- Joins a gearmotor shaft to a rubber tyre on a classroom robot car. One design serves left and right.
- Datum: the axle, in the tyre's middle plane; z outward, mm.
- Shaft: plastic, 5.4 diameter with two flats 3.7 apart. It leaves the car's wall at z −11.5 and ends at z −4, with a 1.8 bore for a 2.2 tapping screw. Its size scatters by about a tenth.
- Tyre: 65 outside, 15 wide, hollow. Its beads are 2.4 wide and 52.4 in bore, and should be stretched about 3% in place. The cavity between them is 10.2 wide and 59.4 in diameter; the tread needs support there.
- Torque 0.08 N m when stalled; 2.7 N of weight on the tyre.
- Pupils fit and remove the wheel by hand and with a screwdriver.
- 6,000 a year.

At 6,000 a year an injection mould pays, and ABS is tough enough for a wheel that pupils handle.

The rim is 54 in diameter, which stretches the 52.4 beads by 3%. Between the beads, a crown rib and 24 cross ribs reach out to the tread and centre the tyre. The mould parts at the crown rib; the cross ribs, the spokes, the boss and the rim's inside have 1° draft.

The boss starts at z −10.7, 0.8 clear of the car's wall, and grips 6.7 mm of shaft. Stalled torque presses each flat with about 80/(2 × 1.3) = 31 N on 12 mm², or 2.5 MPa on average. The socket has 0.1 play, and four small crush ribs stand 0.1 into the shaft's flats to take up its scatter. A screw in the shaft's end clamps a 1.6 mm floor and keeps the wheel on.

A 2 mm web with eight holes and eight thin spokes joins boss and rim. Chamfers of 0.4 lead in the shaft and the tyre.

CAD program (build123d, mm):

```python
"""Wheel hub. Origin: the axle, in the tyre's middle plane; z points outward."""

import math
from build123d import *

M2_HOLE = 2.4
SHEET = 1.5
BODY_W = 95
WHEEL_D, TYRE_W, TRACK = 65, 15, 118
RIM_D, RIM_W, RIM_WALL = 54, 14.4, 1.8
TYRE_WALL, TYRE_SIDE = 2.8, 2.4  # a hollow shell
CROWN_RIB_W, CROSS_RIBS, CROSS_RIB_W = 1.4, 24, 1.3  # they carry the tread and centre the tyre
WEB_Z, WEB_T = 3, 2
WEB_HOLES, WEB_HOLE_AT, WEB_HOLE_L, WEB_HOLE_W = 8, 16, 11, 7
SPOKE_W, SPOKE_H = 1.2, 4
BOSS_D, BOSS_GAP, BOSS_FLOOR = 9, 0.8, 1.6
SCREW_WELL_D, HUB_PLAY = 5.4, 0.1
CRUSH_R, CRUSH_GRIP, CRUSH_PITCH, CRUSH_RAMP = 0.45, 0.2, 2.2, 2  # crush ribs, so much under the shaft's size
DRAFT, INNER_R, LEAD_IN = 1, 0.6, 0.4
TT_SHAFT_D = 5.4
TT_FLAT = 3.7
TT_SHAFT_OUT = 9
WALL_X = BODY_W / 2 - SHEET
SHAFT_END_Z = WALL_X + TT_SHAFT_OUT - TRACK / 2  # along the hub, from the tyre's middle
UP = (Align.CENTER, Align.CENTER, Align.MIN)
DOWN = (Align.CENTER, Align.CENTER, Align.MAX)


def lean(height):
    """How far a moulded wall leans over that height."""
    return height * math.tan(math.radians(DRAFT))


def shaft_section(play=0.0):
    """The TT gearmotor's shaft: round, with two flats."""
    with BuildSketch() as section:
        Circle((TT_SHAFT_D + play) / 2)
        Rectangle(TT_FLAT + play, 2 * TT_SHAFT_D, mode=Mode.INTERSECT)
    return section.sketch


HUB_BOSS_END = BODY_W / 2 + BOSS_GAP - TRACK / 2
HUB_SCREW_SEAT = SHAFT_END_Z + BOSS_FLOOR
HUB_RIB_R = WHEEL_D / 2 - TYRE_WALL
HUB_RIB_HALF = TYRE_W / 2 - TYRE_SIDE

rim, inside, half, web_top = RIM_D / 2, RIM_D / 2 - RIM_WALL, RIM_W / 2, WEB_Z + WEB_T
with BuildPart() as hub:
    with BuildSketch(Plane.XZ) as section:
        Polygon((M2_HOLE / 2, SHAFT_END_Z), (M2_HOLE / 2, HUB_SCREW_SEAT), (SCREW_WELL_D / 2, HUB_SCREW_SEAT),
                (SCREW_WELL_D / 2 + lean(web_top - HUB_SCREW_SEAT), web_top), (inside, web_top), (inside + lean(half - web_top), half),
                (rim, half), (rim, HUB_RIB_HALF), (rim + lean(HUB_RIB_HALF), CROWN_RIB_W / 2), (HUB_RIB_R, CROWN_RIB_W / 2), (HUB_RIB_R, -CROWN_RIB_W / 2),
                (rim + lean(HUB_RIB_HALF), -CROWN_RIB_W / 2), (rim, -HUB_RIB_HALF), (rim, -half), (inside + lean(half + WEB_Z), -half), (inside, WEB_Z),
                (BOSS_D / 2 + lean(WEB_Z - HUB_BOSS_END), WEB_Z), (BOSS_D / 2, HUB_BOSS_END), (M2_HOLE / 2, HUB_BOSS_END), align=None)
        fillet(section.vertices().filter_by_position(Axis.Y, WEB_Z, web_top).filter_by_position(Axis.X, BOSS_D / 2, inside), INNER_R)
        chamfer([corner for corner in section.vertices() if abs(corner.Y) == half and corner.X == rim], LEAD_IN)  # leads the tyre on
    revolve(axis=Axis.Z)
    with BuildSketch():  # cross ribs under the tread
        with PolarLocations(HUB_RIB_R - 0.1, CROSS_RIBS):
            Rectangle(HUB_RIB_R - rim + 0.6, CROSS_RIB_W, align=(Align.MAX, Align.CENTER))
    extrude(amount=HUB_RIB_HALF, both=True, taper=DRAFT)
    with BuildSketch(Plane.XY.offset(WEB_Z)):  # spokes behind the web
        with PolarLocations((inside + BOSS_D / 2) / 2, WEB_HOLES, start_angle=180 / WEB_HOLES):
            Rectangle(inside - BOSS_D / 2 + 1.4, SPOKE_W)
    extrude(amount=-SPOKE_H, taper=DRAFT)
    with BuildSketch(Plane.XY.offset(WEB_Z)):
        with PolarLocations(WEB_HOLE_AT, WEB_HOLES):
            SlotOverall(WEB_HOLE_L, WEB_HOLE_W)
    extrude(amount=WEB_T, mode=Mode.SUBTRACT)
    extrude(Plane.XY.offset(HUB_BOSS_END) * shaft_section(HUB_PLAY), amount=SHAFT_END_Z - HUB_BOSS_END, mode=Mode.SUBTRACT)
    chamfer(hub.faces().sort_by(Axis.Z)[0].inner_wires()[0].edges(), LEAD_IN)  # leads the shaft in
    inset = CRUSH_R - CRUSH_GRIP / 2
    with Locations((0, 0, HUB_BOSS_END + 2 * LEAD_IN + CRUSH_RAMP)):  # crush ribs, two on each flat
        with GridLocations(TT_FLAT + 2 * inset, CRUSH_PITCH, 2, 2):
            Cone(CRUSH_R / 2, CRUSH_R, CRUSH_RAMP, align=DOWN)
            Cylinder(CRUSH_R, SHAFT_END_Z - HUB_BOSS_END - CRUSH_RAMP, align=UP)

result = hub.part
```
